In a moulded UK plug, the fuse lies in an open well of a glass-filled PBT carrier, and soft plastic is later injected over the well's back, which must stay empty inside. The well is 27.2 x 10 mm within walls that measure about 30.2 x 13.8 mm outside at the rim; measured down from that rim, two bronze fuse clips have their flat backs and tags between 1.04 and 1.5 mm, and the tags leave through notches in the walls that are open to the rim. Midway along each long wall, a slot 4.6 mm wide and 0.6 mm deep is open to the rim too; it takes a catch of the fuse's own cover, which stays 2.2 mm below the rim. Pushing in the fuse presses the clips toward the rim, wires cross above it in a soft moulding that ends 4.8 to 7 mm over the rim, and 30,000 plugs are made a year.

Melt would run into the well through its open back and through every notch, so the part has to be a lid and a set of stoppers at once. I mould it in the carrier's own glass-filled PBT, so that the two can be welded together by ultrasound along the rim. The weld breaks off over the tags, across nearly the whole of one end and on 4.4 mm of a long wall; there only a close fit on the metal keeps the melt out. No glue or screw needs room.

A flat roof would spread the ultrasound over the rim's whole width, up to 1.9 mm, and could not be relied on to weld. So a pointed ridge, 0.5 mm high and 0.6 mm wide, runs under the roof along the rim, and melts as the cover sinks into place. It lies 0.17 mm inside the roof's outer edge, because the notches leave only 0.9 mm of the rim's width in places.

A roof 1.5 mm thick lies on the rim and follows the walls' outline. It leaves at least 3.3 mm above it for the wires and the soft plastic.

Below the roof, a solid block reaches 1.04 mm into the well. It fits between the long walls and props them when the melt presses from outside, and it makes the cover about 2.5 mm thick where it spans the opening. The block also fills the tops of the catches' slots, and the notches down to the clips' tags. It clamps the tags on their seats, closes the gaps over them, and backs the clips when a fuse is pushed in.

The model, in FreeCAD:

```python
"""Inner cover. It shuts the fuse well against the melt, props its walls, and clamps both clips' tags on them

z runs from the carrier's pin side toward the well's rim, which is at z = 11.
"""

import math

import FreeCAD as App
import Part
from FreeCAD import Vector

DRAFT = 0.6
PIN_TOP = 9.5
CARRIER_T = 3.5
FUSE_X = -2
FUSE_Y = 10.1
FUSE_WELL, FUSE_BOX, FUSE_RIM, FUSE_ROOF = (27.2, 10), (30.4, 14), 11, 12.5
CLIP_T = 0.46
CLIP_X = 9.5
CLIPS = {"live": (FUSE_X + CLIP_X, [(-6, 3, 13.5, 9)]), "load": (FUSE_X - CLIP_X, [(-6, 3, 4.5, 11), (0, 6.6, 10, 11)])}  # x, the corners of its tags
CATCH_Z = 7
CATCH_W = 4
RIDGE, RIDGE_FOOT = (0.6, 0.5), (29.9, 13.5)  # wide and high; its outline at the roof


def block(size, z0, z1):
    """A straight block, centred on the fuse"""
    return Part.makeBox(size[0], size[1], z1 - z0, Vector(FUSE_X - size[0] / 2, FUSE_Y - size[1] / 2, z0))


def rise(size, z0, z1, draft=DRAFT):
    """A drafted block, centred on the fuse, that narrows from z0 toward z1"""
    wires = []
    for z in (z0, z1):
        inset = abs(z - z0) * math.tan(math.radians(draft))
        x, y = size[0] / 2 - inset, size[1] / 2 - inset
        corners = [(-x, -y), (x, -y), (x, y), (-x, y), (-x, -y)]
        wires.append(Part.makePolygon([Vector(FUSE_X + px, FUSE_Y + py, z) for px, py in corners]))
    return Part.makeLoft(wires, True, True)


def clip_place(kind):
    return App.Placement(Vector(CLIPS[kind][0], FUSE_Y, PIN_TOP), App.Rotation(Vector(0, 0, 1), -90))


def tags(kind):
    """The room of a clip's flat tags and of the notches over them, up to the rim. The tags fill only its lowest 0.46 mm."""
    place = clip_place(kind).toMatrix()
    return [Part.makeBox(x1 - x0, y1 - y0, FUSE_RIM - PIN_TOP, Vector(x0, y0, 0)).transformed(place)
            for x0, y0, x1, y1 in CLIPS[kind][1]]


def fuse_box(top):
    return rise(FUSE_BOX, CARRIER_T, top)


def ridge():
    """A pointed ridge for the ultrasound to melt. It is drawn as moulded, so it reaches into the carrier's rim"""
    wide, high = RIDGE
    slope = math.degrees(math.atan(wide / 2 / high))
    point = tuple(v - wide for v in RIDGE_FOOT)
    return rise(RIDGE_FOOT, FUSE_RIM, FUSE_RIM - high, slope).cut(rise(point, FUSE_RIM - high, FUSE_RIM, slope))


# the roof over the rim, and below it the ridge, the well, the catches' slots and the notches over the tags
room = block(FUSE_BOX, FUSE_RIM, FUSE_ROOF).multiFuse(
    [ridge(), rise(FUSE_WELL, FUSE_RIM, PIN_TOP),
     block((CATCH_W + 0.6, FUSE_WELL[1] + 1.2), CATCH_Z, FUSE_RIM)]
    + [tag for kind in CLIPS for tag in tags(kind)])

cover = fuse_box(FUSE_ROOF).common(block(FUSE_BOX, PIN_TOP + CLIP_T, FUSE_ROOF))
result = cover.common(room).removeSplitter()
Part.show(result)
```
